A 10.5 kg robotic mower drives at 0.48 m/s and must feel obstacles between 50 and 100 mm above the ground, whether they touch its front, a corner or a side. The part that feels them rides on a plate at z 97, round four 9 mm posts at x -394, y ±78 and x -292, y ±152 (from the ground under the rear axle, nose at -x), below washers at z 100.7; two 8 mm springs, which lie in troughs in the plate (open at the front, 18 mm wide there, floor at z 88.3), push it forward with 8.5 N each at x -406, y ±36, z 92.5, and it carries a 10 by 5 mm magnet at x -386, y 0, z 133, which any blow must move back by at least 2 mm. The shell's edge is at z 103, and behind x -232 its sides come down to z 51, with inner faces 344 mm apart at z 103 and 353 mm at their lower edge; the sun shines on it all summer, and 20,000 are needed a year.

I mould a hollow bow in ASA, which stands the sun, with 3 mm walls and 2.5 degrees of draft. Its top flange lies between plate and washers with 0.7 mm of play, so it floats.

A long slide would cock when one corner is struck. Instead the flange has four windows round the posts. The front two are free, with 6 mm of travel back and 3 mm to each side. The rear two are 45-degree vees, and the springs seat the posts in them. A corner blow swings the bow about the opposite post, and a side blow climbs the vees; either moves the magnet back by about 3 mm.

Two fingers under the flange cup the springs' front ends, with ribs above to stiffen them. A hollow post holds the magnet. At the rear, two cheeks slide inside the shell and keep the gap covered. Five upright ribs mark each end.

CAD program (CadQuery, mm):

```python
"""Bumper."""

import math
import cadquery as cq

WALL = 3.0
DRAFT = 1.0
FINE = 0.6  # draft of ribs, bores and tall walls
WALL_ROUND, RIB_ROUND = WALL / 2, 0.8  # inside corners between walls, and at the roots of ribs and bosses


def tan(angle):
    return math.tan(math.radians(angle))


def both(points):
    """The points, and their mirror images across y = 0."""
    return [(p[0], side * p[1], *p[2:]) for p in points for side in (-1, 1)]


def outline(corners, offset=0, plane="XY"):
    """A closed outline through corners (u, v) or (u, v, radius)."""
    path, count = cq.Workplane(plane).workplane(offset=offset), len(corners)
    for i, corner in enumerate(corners):
        here = cq.Vector(*corner[:2])
        back, on = ((cq.Vector(*corners[k % count][:2]) - here).normalized() for k in (i - 1, i + 1))
        radius = corner[2] if len(corner) > 2 else 0
        half = back.getAngle(on) / 2
        rounded = radius > 0 and half < 1.56
        reach = radius / math.tan(half) if rounded else 0
        start = here + back * reach
        path = path.lineTo(start.x, start.y) if i else path.moveTo(start.x, start.y)
        if rounded:
            middle = here + (back + on).normalized() * (radius * (1 / math.sin(half) - 1))
            path = path.threePointArc(middle, here + on * reach)
    return path.close()


def grown(corners, by):
    """The same corners with every side moved outward."""
    count, out = len(corners), []
    turn = math.copysign(1, sum(a[0] * b[1] - a[1] * b[0] for a, b in zip(corners, corners[1:] + corners[:1])))
    for i, corner in enumerate(corners):
        here = cq.Vector(*corner[:2])
        a = (here - cq.Vector(*corners[i - 1][:2])).normalized()
        b = (cq.Vector(*corners[(i + 1) % count][:2]) - here).normalized()
        spot = here + cq.Vector(a.y + b.y, -a.x - b.x) * (turn * by / (1 + a.dot(b)))
        radius = corner[2] if len(corner) > 2 else 0
        out.append((spot.x, spot.y, max(radius + by * math.copysign(1, turn * a.cross(b).z), 0.3) if radius else 0))
    return out


def mirrored(half):
    """Corners of an outline that is symmetric about v = 0."""
    return [*half, *((c[0], -c[1], *c[2:]) for c in half[::-1] if c[1])]


def oblong(w, h, r=0, u=0, v=0):
    return [(u + a * w / 2, v + b * h / 2, r) for a, b in ((-1, -1), (1, -1), (1, 1), (-1, 1))]


def loft(sections):
    """A ruled solid through outlines, each given as (z, corners)."""
    return cq.Workplane(obj=cq.Solid.makeLoft([outline(corners, z).val() for z, corners in sections], True))


def prism(corners, start, end, draft=0.0):
    """The outline at z = start, drawn to z = end; it narrows on the way by the draft."""
    if not draft:
        return outline(corners, start).extrude(end - start)
    return loft([(start, corners), (end, grown(corners, -abs(end - start) * tan(draft)))])


def post(d, start, end, draft, at=(0, 0)):
    """A round post of diameter d at start, which narrows toward end by the draft."""
    length = abs(end - start)
    way = cq.Vector(0, 0, math.copysign(1, end - start))
    return cq.Solid.makeCone(d / 2, d / 2 - length * tan(draft), length, cq.Vector(*at, start), way)


BUMPER_LOW, BUMPER_TOP, BUMPER_TRAVEL, BUMPER_DRAFT = 48.5, 100.3, 6, 2.5
BUMPER = [(-443, 0, 520), (-432, 103, 160), (-394, 160, 80)]  # corners of its lower edge
BUMPER_RIBS = [(-347, 182.5), (-324.5, 187.5), (-301, 190.5), (-278, 192), (-256.5, 192)]  # middle and crest of each rib
BUMPER_END, CHEEK_END, CHEEK_Y = -246, -213, 171
BUMPER_GUIDES, BUMPER_POST, BUMPER_FLOAT = both([(-394, 78), (-292, 152)]), 9, 3  # it floats round four posts, so far to each side
BUMPER_FINGER, BUMPER_BEAD = 11.4, 0.7
FLUTE_ROUND = 2.4  # inside its ribs
BUMPER_SPRINGS = (-36, 36)
BUMPER_SPRING_X = (-406, -380)
BUMPER_MAGNET, MAGNET_D, MAGNET_H = (-386, 0, 133), 10, 5


def bumper_plan():
    half = list(BUMPER)
    for k, (x, y) in enumerate(BUMPER_RIBS):
        slope = (BUMPER_RIBS[min(k + 1, 4)][1] - y) / 23
        half += [(x - 9, y - 7 - 9 * slope, 0), (x - 6, y - 6 * slope, 0), (x + 6, y + 6 * slope, 0), (x + 8.5, y - 7 + 8.5 * slope, 0)]
    return mirrored([*half, (-200, half[-1][1], 0)])


def bumper_room(inset):
    """The ribbed bow, and behind it two cheeks that slide inside the shell."""
    end, top = BUMPER_END - inset, BUMPER_TOP - inset
    lean = (top - BUMPER_LOW) * tan(BUMPER_DRAFT)
    bead = [(BUMPER_LOW, -BUMPER_BEAD), (BUMPER_LOW + 2, 0.1 - BUMPER_BEAD), (BUMPER_LOW + 2.5, 0.1)]
    if inset:
        roof = [(x, y, max(radius - 2, FLUTE_ROUND)) for x, y, radius in grown(bumper_plan(), -inset - lean)]
        floor = cq.Face.makeFromWires(outline(grown(roof[::-1], lean), BUMPER_LOW).val())
        bow = cq.Workplane(obj=cq.Solid.extrudeLinear(floor, cq.Vector(0, 0, top - BUMPER_LOW), BUMPER_DRAFT))
        bow = bow.faces(">Z").edges().fillet(WALL_ROUND)
    else:
        bow = loft([(z, grown(bumper_plan(), -way)) for z, way in (*bead, (top - 0.9, lean), (top, lean + 0.9))])
    side = [(-460, 40), (end + 1, 40), (end, top + 0.5, 22 - inset), (-460, top + 0.5)]
    cheeks = mirrored([(-290, CHEEK_Y - inset), (-190, CHEEK_Y - inset)])
    return bow.intersect(outline(side, -200, "XZ").extrude(400)).union(prism(cheeks, BUMPER_LOW, top, BUMPER_DRAFT))


def bumper_windows():
    """Nothing guides it that could cock. The springs seat the rear posts in two vees: a blow on one corner swings it about the
    other post, and a blow from the side climbs the vees. Either takes the magnet back by 3 mm, and the sensor trips at 2."""
    far, side = -BUMPER_TRAVEL, BUMPER_FLOAT
    free, vee = mirrored([(far, side, 0.01), (0.5, side, 0.01)]), mirrored([(far, 0, 0.01), (far / 2, side, 0.01), (0, 0, 0.01)])
    return [prism(grown(room, BUMPER_POST / 2), 95, 102).translate((*at, 0)) for at, room in zip(BUMPER_GUIDES, (free, free, vee, vee))]


def bumper_finger(y):
    """It cups the spring's front end between two lips."""
    x, half = BUMPER_SPRING_X[0], BUMPER_FINGER / 2
    plan = mirrored([(x - 3, half), (x + 3, half), (x + 3, half - 1.2), (x, half - 1.6)])
    return prism(plan, PLATE_TOP + 0.5, 89, FINE).translate((0, y, 0))


def make_bumper():
    bumper = bumper_room(0)
    for y in (-CHEEK_Y - 5.6, CHEEK_Y + 5.6):
        bumper = bumper.union(prism(oblong(50, 14, 0, CHEEK_END - 12.5, y), BUMPER_LOW, BUMPER_LOW + 2, DRAFT), clean=False)
    bumper = bumper.cut(bumper_room(WALL), clean=False)
    bumper = bumper.cut(prism(oblong(40, 400, 0, CHEEK_END + 20), BUMPER_LOW, BUMPER_TOP + 1, -DRAFT), clean=False)
    opening = mirrored([(-378.6, 84, 12), (-368, 108, 30), (-345, 130, 30), (-305, 140, 20), (-280, 140, 4), (-280, 164.8, 4), (-200, 164.8)])
    bumper = bumper.cut(prism(opening, 90, 105), clean=False)
    for window in bumper_windows():
        bumper = bumper.cut(window, clean=False)
    for y in BUMPER_SPRINGS:
        bumper = bumper.union(bumper_finger(y), clean=False)
    for y in BUMPER_SPRINGS:
        for k in (-3, 3):
            # a rib from x = -413 to x = -380
            bumper = bumper.union(prism(oblong(33, 2.0, 0, -396.5, y + k), BUMPER_TOP - 1, BUMPER_TOP + 6, FINE), clean=False)
    x, y, z = BUMPER_MAGNET
    bumper = bumper.union(post(MAGNET_D + 4.6, BUMPER_TOP - 1, z + MAGNET_H, FINE, (x, y)), clean=False)
    # roots of the ribs and of the magnet's boss
    roots = cq.selectors.BoxSelector((-414, -41, BUMPER_TOP - 0.05), (-379, 41, BUMPER_TOP + 0.05))
    bumper = bumper.edges(roots).fillet(RIB_ROUND)
    return (
        bumper
        .cut(post(MAGNET_D, 96, z - 2.5, FINE, (x, y)), clean=False)
        .cut(post(MAGNET_D + 0.35, z + MAGNET_H, z, DRAFT, (x, y)), clean=False)
    )


PLATE_TOP = 97

result = make_bumper()
```
